In the wrist of a robot arm, a 3 mm lead has to pass along the middle of a hollow motor shaft that turns at up to 6,850 rpm. Design the fixed liner that keeps the lead off the shaft.

Distances run along the tool axis from the wrist centre, positive toward the tool. The shaft and its reducer have a 7 mm bore from −11 to 77.5 mm. A holder grips the liner from −23 to −11.5 mm with one M3 set screw; it will be bored to suit you. Nothing else supports the liner.

At the front, the still half of a slip ring has a 4.96 mm stub that begins at 77 mm and is bonded to the liner over at least 3 mm. The ring's turning half begins at 82.5 mm. Expect a few newtons sideways there. 150 a year.

The liner is a cantilever 92.5 mm long inside a spinning bore, so it must be thin and stiff. Stainless tube of 6 mm outside and 0.5 mm wall leaves 0.5 mm all round in the 7 mm bore. Its 5 mm inside passes the 3 mm lead and takes the slip ring's stub.

One newton at the free end bends it by 92.5³ / (3 × 193,000 × 32.9) = 0.04 mm, so a few newtons don't close the gap. A nylon tube of this size would bend about a hundred times as far and rub.

It runs from −23 to 81 mm, 104 mm in all. That fills the holder, overlaps the stub by 4 mm and stays 1.5 mm short of the turning half. Standard tube is sawn to length and deburred at both ends, inside and out, so that no edge cuts the lead. The stub has only 0.04 mm of play, and drawn tube can vary by more than that inside, so the front 5 mm is reamed to 5 mm. There are no further features.

CAD program (OpenSCAD, mm):

```openscad
// J6 cable tube.

$fn = 96;
eps = 0.01;

PILOT = 2;  // depth of the recess that centres the brake, behind the rotor's bearing
WINDING_GAP = 2;

// J6 motor; z runs along the joint toward the reducer's output
stack_at = 25;
winding_overhang = 4;
bearing_width = 5;
brake_length = 17;
encoder_length = 8;
plate_t = 4;

wall = stack_at - winding_overhang - WINDING_GAP;
back = wall - bearing_width - PILOT;
brake_back = back - brake_length;
encoder_back = brake_back - encoder_length;
plate_back = encoder_back - plate_t;

LINER_HUB = [12, 6];  // diameter, length
J6_TUBE = [6, 0.5];  // outside diameter, wall thickness
J6_TUBE_END = 81;
LINER_BACK = plate_back - LINER_HUB[1];

module tube() {
    length = J6_TUBE_END - LINER_BACK;
    translate([0, 0, LINER_BACK])
        difference() {
            cylinder(h = length, r = J6_TUBE[0] / 2);
            translate([0, 0, -eps])
                cylinder(h = length + 2 * eps, r = J6_TUBE[0] / 2 - J6_TUBE[1]);
        }
}

tube();
```
